- Holds a cooling fan and a charging socket at the back of a robot's torso, and stays in place when the cover around it is lifted off.
- Datum: deck top, middle plane, and the torso's rear face.
- The deck has M3 threads at ±72 and ±121 mm, 16 mm ahead of the rear face.
- Fan: 40 mm square and 10 mm deep, with holes on a 32 mm square, centred 24 mm above the deck on the middle plane.
- Socket: 12 mm thread with a panel nut, at the same height, 99 mm to one side.
- The cover's opening is 260.6 mm wide and 45.3 mm high from the deck.
- A battery tray's foot ends 24 mm ahead of the rear face.
- Load: plugging in by hand, about 30 N. Visible surface, dry rooms, 50 a year.

Fan and socket have leads, so they belong on a part that never leaves the deck. I make it an angle: a 2.5 mm upright wall and a 3.5 mm foot with four screw holes. A gusset at each end ties the two together against the push of the charging plug.

At 50 a year a mould would not pay, so it is printed in PA12 and painted. That also makes the grille free.

The wall is 258.6 × 44.3 mm, which leaves 1 mm to the cover at the sides and top. A gap of 0.3 mm would be too little, as the cover is printed too: each print can be off by 0.3%, or 0.8 mm over this width, so the two could overlap by 1 mm and the cover would jam. The screw holes allow for the print as well: the outer two, 242 mm apart, can be off by 0.7 mm, while 3.4 mm holes on M3 screws would allow only 0.4 mm. All four are 4 mm wide, which allows 1 mm and still lies under the 5.5 mm screw heads. The foot is 21 mm deep and stops 3 mm short of the tray. Its top lies 0.5 mm below the fan.

Six upright slots, each 3.5 mm wide, follow the fan's circle and open about 560 mm². The 2.5 mm bars between them keep fingers out.

The part in build123d (millimetres):

```python
"""Rear panel. Stays on the deck with fan and charging port, so that no lead goes to a cover.

The deck's top is at z = 104 and the torso's rear face at y = 82; ahead is -y.
"""

import math
from build123d import *

def polar(r, angle):
    return (r * math.cos(math.radians(angle)), r * math.sin(math.radians(angle)))


def both_sides(points):
    return [(side * p[0], *p[1:]) for side in (1, -1) for p in points]


CLEAR = {2.5: 2.9, 3: 3.4, 4: 4.5, 5: 5.5}
DECK_Z = 98
DECK_T = 6
DECK_TOP = DECK_Z + DECK_T
TORSO_BACK = 82
SHELL = 2.5
FAN_Z, FAN_HOLES, PORT_X = 128, both_sides([(16, -16), (16, 16)]), 99  # 40 mm fan
PANEL_HALF, PANEL_TOP, PANEL_FRONT, PANEL_FOOT, PANEL_SCREWS = 129.3, 148.3, 61, 3.5, both_sides([(72, 66), (121, 66)])  # 1 mm inside the cover's opening
PANEL_SCREW_HOLE = 4  # for M3, with room for the print's error over the panel's width


def rounded(corners):
    """A face through corners (x, y) or (x, y, radius)."""
    spots = []
    for k, corner in enumerate(corners):
        before, here, after = (Vector(*c[:2]) for c in (corners[k - 1], corner, corners[(k + 1) % len(corners)]))
        r = corner[2] if len(corner) > 2 else 0
        a, b = (before - here).normalized(), (after - here).normalized()
        half = math.radians(a.get_angle(b)) / 2
        spots.append([here + a * (r / math.tan(half)), here + (a + b).normalized() * (r / math.sin(half) - r), here + b * (r / math.tan(half))] if r else [here])
    return closed(spots)


def belted(circles, inset=0):
    """A face bounded by circles (x, y, radius) and their tangents, anticlockwise; a negative radius is a hollow."""
    circles = [(x, y, r - inset) for x, y, r in circles]
    normals = [math.degrees(math.atan2(b[1] - a[1], b[0] - a[0]) - math.acos((a[2] - b[2]) / math.dist(a[:2], b[:2]))) for a, b in zip(circles, circles[1:] + circles[:1])]
    spots = []
    for k, (x, y, r) in enumerate(circles):
        sweep = (normals[k] - normals[k - 1]) % math.copysign(360, r)
        spots.append([Vector(x, y) + Vector(polar(r, normals[k - 1] + sweep * f)) for f in ((0, 0.5, 1) if r else (0,))])
    return closed(spots)


def closed(spots):
    """A face, looking up, from corners of one point and arcs of three, joined by lines."""
    edges = []
    for spot, following in zip(spots, spots[1:] + spots[:1]):
        if len(spot) == 3:
            edges.append(Edge.make_three_point_arc(*spot))
        edges.append(Edge.make_line(spot[-1], following[0]))
    face = Face(Wire(edges))
    return face if face.normal_at().Z > 0 else -face


def slab(face, z0, z1, mode=Mode.ADD, plane=Plane.XY):
    extrude(plane.offset(z0) * face, z1 - z0, dir=plane.z_dir, mode=mode)


def pocket(face, z0, z1, plane=Plane.XY):
    slab(face, z0, z1, Mode.SUBTRACT, plane)


def holes(points, d, z0, z1, plane=Plane.XY, mouth=0):
    """Holes from z0 to z1, with a 45 degree mouth at z0."""
    way = math.copysign(1, z1 - z0)
    entry = [(d / 2 + mouth, z0), (d / 2, z0 + way * mouth)] if mouth else [(d / 2, z0)]
    tool = Solid.revolve(Plane.XZ * rounded([(0, z0), *entry, (d / 2, z1), (0, z1)]), 360, Axis.Z)
    add([plane * Pos(x, y) * tool for x, y in points], mode=Mode.SUBTRACT)


def stroke(a, b, width):
    return belted([(*a, width / 2), (*b, width / 2)])


def oblong(x0, y0, x1, y1, r=0):
    return rounded([(x0, y0, r), (x1, y0, r), (x1, y1, r), (x0, y1, r)])


FRONT = Plane.XZ  # sketches in x and z; depth runs forward, as -y
SIDE = Plane.YZ  # sketches in y and z; depth runs along x

gusset = rounded([(PANEL_FRONT, DECK_TOP), (TORSO_BACK, DECK_TOP), (TORSO_BACK, PANEL_TOP), (PANEL_FRONT, DECK_TOP + PANEL_FOOT)])
with BuildPart() as panel:
    slab(oblong(-PANEL_HALF, TORSO_BACK - SHELL, PANEL_HALF, TORSO_BACK), DECK_TOP, PANEL_TOP)
    slab(oblong(-PANEL_HALF, PANEL_FRONT, PANEL_HALF, TORSO_BACK), DECK_TOP, DECK_TOP + PANEL_FOOT)
    for x in (-PANEL_HALF, PANEL_HALF - SHELL):
        slab(gusset, x, x + SHELL, plane=SIDE)
    pocket(Sketch([stroke((x, FAN_Z - h), (x, FAN_Z + h), 3.5) for x, h in both_sides([(3, 16), (9, 13), (15, 7)])]), 5 - TORSO_BACK, -90, FRONT)
    holes([(x, FAN_Z + z) for x, z in FAN_HOLES], CLEAR[3], 5 - TORSO_BACK, -90, FRONT)
    holes([(PORT_X, FAN_Z)], 12.4, 5 - TORSO_BACK, -90, FRONT)
    holes(PANEL_SCREWS, PANEL_SCREW_HOLE, DECK_TOP, DECK_TOP + PANEL_FOOT)

result = panel.part
```
